Two nuts clamp the shaker's flask tray to its table. People undo them daily by hand, often with wet gloves, and must not be able to lose them. That makes 800 a year.

Heights count down from the table's underside. An M5 stud hangs from the tray through a 6 mm wide fork in the table, which is open to the front. The fork has a 90° countersink from below, 11 mm across at the underside and 2.5 mm deep. A keeper nut is locked on the stud with its upper face 9.3 mm down. With your nut lowered onto the keeper, the tray must slide out forwards. The nearest obstacle at the side is a plate corner, 21.7 mm from the stud's axis.

The nut must centre the tray as well as clamp it. At 550 rpm the tray and its flasks pull sideways with 9.5 kg × 41.5 = 394 N; count half for each nut. Tightening should take about 0.5 N·m. Spills and detergent reach it.

The nut carries a 90° cone that rises 2 mm into the countersink. It is 7 mm across at its tip, so it cannot slip forwards through the 6 mm fork while it is up. It centres the tray and takes the 197 N sideways.

Height is the tight dimension. The rim is 6 mm thick and starts 0.5 mm under the table, so that the cone seats first. This puts the nut's lower face at 6.5 mm and leaves 2.8 mm down to the keeper. Lowered that far, in 3.5 turns, the cone is 0.8 mm clear of the table. With a rim 1 mm thicker it would still catch.

The rim is 26 mm across and knurled. Two fingers then give 0.5 N·m with about 19 N each, and 8.7 mm stay free beside the plate.

Stainless 303 turns well and stands spills and detergent. Cone, thread and knurl are made in one chucking, so the cone runs true to the thread.

The model, in OpenSCAD:

```openscad
// Thumb nut. Its rim is knurled; z = 0 is the table's underside.

$fn = 96;

FORK_SINK = 11;
THUMB_D = 26;
THUMB_H = 6;
THUMB_CONE = 2;
THUMB_GAP = 0.5;

r = THUMB_D / 2;
cone = FORK_SINK / 2;
low = -THUMB_GAP - THUMB_H;

rotate_extrude()
    polygon([
        [2.5, low],
        [r, low],
        [r, -THUMB_GAP],
        [cone + THUMB_GAP, -THUMB_GAP],
        [cone - THUMB_CONE, THUMB_CONE],
        [2.5, THUMB_CONE]
    ]);
```
